Two pumps on a spraying drone draw from one tank. This fitting splits the suction between them.

Datum: where the pumps' common axis, x, crosses the tank outlet's axis, y.

- A bracket's ears stand with their inner faces at x = ±57.5 mm and have 26.5 mm holes.
- Through each hole comes a pump's 26 mm inlet spigot, to 35 mm from the datum, with a 25 × 2 mm O-ring round it at the ear.
- The tank's wall is 50 mm from the datum along -y. It has a rubber grommet with a 20 mm bore.
- A polypropylene strainer, 19 mm outside and 15.6 inside, is to be joined on for good inside the tank, 64 mm from the datum.
- The bracket's web, just outside the wall, leaves a 34 mm hole.
- 30 L/min in, 15 out to each side; pesticides and liquid fertiliser.
- 20,000 a year.

The chemicals point to polypropylene, and so does the strainer, which can then be welded on. 30% glass keeps the sockets round under the O-rings, so I use PP-GF30, moulded with three slides, one for each bore.

The body is 115 mm long and just fills the space between the ears. That traps each O-ring in a 3 mm deep seat, 29.2 mm across. Round a 26 mm spigot it leaves 1.6 mm for a 2 mm cord, a squeeze of a fifth. Behind the seat the socket guides the spigot, and the bore then narrows to about 20 mm.

The tank branch is 20.8 mm outside, so it stretches the 20 mm grommet and seals without a clamp. Its bore opens from 14.4 to 15.6 mm to meet the strainer. The full 30 L/min runs through the narrow end at 0.0005 / 0.000163 = 3.1 m/s. The walls are about 3 mm, and a 1.5 mm radius eases the corner where branch and body meet.

CAD program (CadQuery, mm):

```python
"""Sump tee."""

import cadquery as cq

PUMP_EAR = 60
BRACKET_T = 2.5

end = PUMP_EAR - BRACKET_T


def tee_cores():
    """The two pump sockets, each with a seat for its O-ring."""
    profile = [(0, 0), (0, 10), (end - 27, 10.3), (end - 27, 13.05), (end - 3, 13.3), (end - 3, 14.6), (end, 14.65), (end, 0)]
    socket = (
        cq.Workplane("XY")
        .polyline(profile).close()
        .revolve(360, (0, 0, 0), (1, 0, 0))
        .edges("%CIRCLE").filter(lambda e: abs(e.radius() - 14.6) < 0.001).fillet(1)
        .edges("%CIRCLE").filter(lambda e: abs(e.radius() - 13.05) < 0.001).fillet(1.5)
    )
    return [socket, socket.mirror("YZ")]


def branch_core():
    return (
        cq.Workplane("XY")
        .polyline([(0, -4), (7.2, -4), (7.8, -64), (0, -64)]).close()
        .revolve(360, (0, 0, 0), (0, 1, 0))
    )


half = [(end - 32, 13.2), (end - 28, 16.2), (end - 8, 16.2), (end - 6, 17.8), (end, 17.8)]
tee = (
    cq.Workplane("XY")
    .polyline([(-end, 0), *((-x, r) for x, r in half[::-1]), *half, (end, 0)]).close()
    .revolve(360, (0, 0, 0), (1, 0, 0))
    .edges("%CIRCLE")
    .filter(lambda e: round(abs(e.Center().x), 3) in (end - 32, end - 8))
    .fillet(3)
)
tee = tee.union(cq.Workplane("XZ").circle(20.8 / 2).extrude(64))

# the inside corner between the branch and the run
tee = tee.edges(cq.selectors.BoxSelector((-11, -14, -11), (11, -8, 11))).fillet(1.5)

for core in [*tee_cores(), branch_core()]:
    tee = tee.cut(core)

result = tee
```
